Where the power plug enters our stirrer, drips must not follow it in. Distances are outward from the face of the internal socket, along the plug's axis.

The housing's curved rear wall has a 12 mm hole, widening slightly outward. On the axis the wall runs from 1.1 to 2.8 mm; 6.7 mm to either side, its inner face is only 0.8 mm from the socket's plane. The socket is 9 mm deep. The plug has a 5.5 mm barrel, 9.5 mm long, and a 10 mm body, and must still seat fully. It is pulled and pushed daily, at 5 to 40 °C. The seal goes in from inside before the socket is fitted, and must not be pulled out with the plug.

It has to stretch over a barrel again and again, so it is soft silicone, compression moulded as a small cup.

The barrel is 0.5 mm longer than the socket is deep, which leaves exactly that for the cup's floor between plug body and socket. The floor's hole is 5.1 mm, so it is stretched by 0.4 mm round the 5.5 mm barrel, and the socket's face backs it when the plug is pushed in.

The cup is 12.4 mm outside, a press fit in the 12 mm hole, and 2.8 mm long, flush with the wall's outside. Inside it widens from 10.6 to 11.4 mm and takes the plug's body freely. A flange, 13.4 mm across, stops it from following the plug out. It is 0.7 mm thick, as the curved wall leaves only 0.8 mm at its edge. The mould parts at the flange's face, away from the band that seals in the wall.

The part in CadQuery (millimetres):

```python
"""Port seal."""

import cadquery as cq

SOCKET_DEPTH = 9
BARREL_D = 5.5
BARREL_L = 9.5
PLUG_D = 10
PORT_D, PORT_FLANGE_D, PORT_L, PORT_T, PORT_GRIP = 12, 13.4, 2.8, 0.7, 0.2  # the plug's hole in the base, and its seal

# A cup in the base's rear wall that takes the plug's body; its floor lies on the socket's face and is stretched over the barrel
floor = BARREL_L - SOCKET_DEPTH
seal = (
    cq.Workplane("XZ")
    .polyline([
        (BARREL_D / 2 - PORT_GRIP, 0),
        (PORT_FLANGE_D / 2, 0),
        (PORT_FLANGE_D / 2, PORT_T),
        (PORT_D / 2 + PORT_GRIP, PORT_T),
        (PORT_D / 2 + PORT_GRIP, PORT_L),
        (PORT_D / 2 - 0.3, PORT_L),
        (PLUG_D / 2 + 0.3, floor),
        (BARREL_D / 2 - PORT_GRIP, floor),
    ])
    .close()
    .revolve(360, (0, 0, 0), (0, 1, 0))
)

result = seal
```
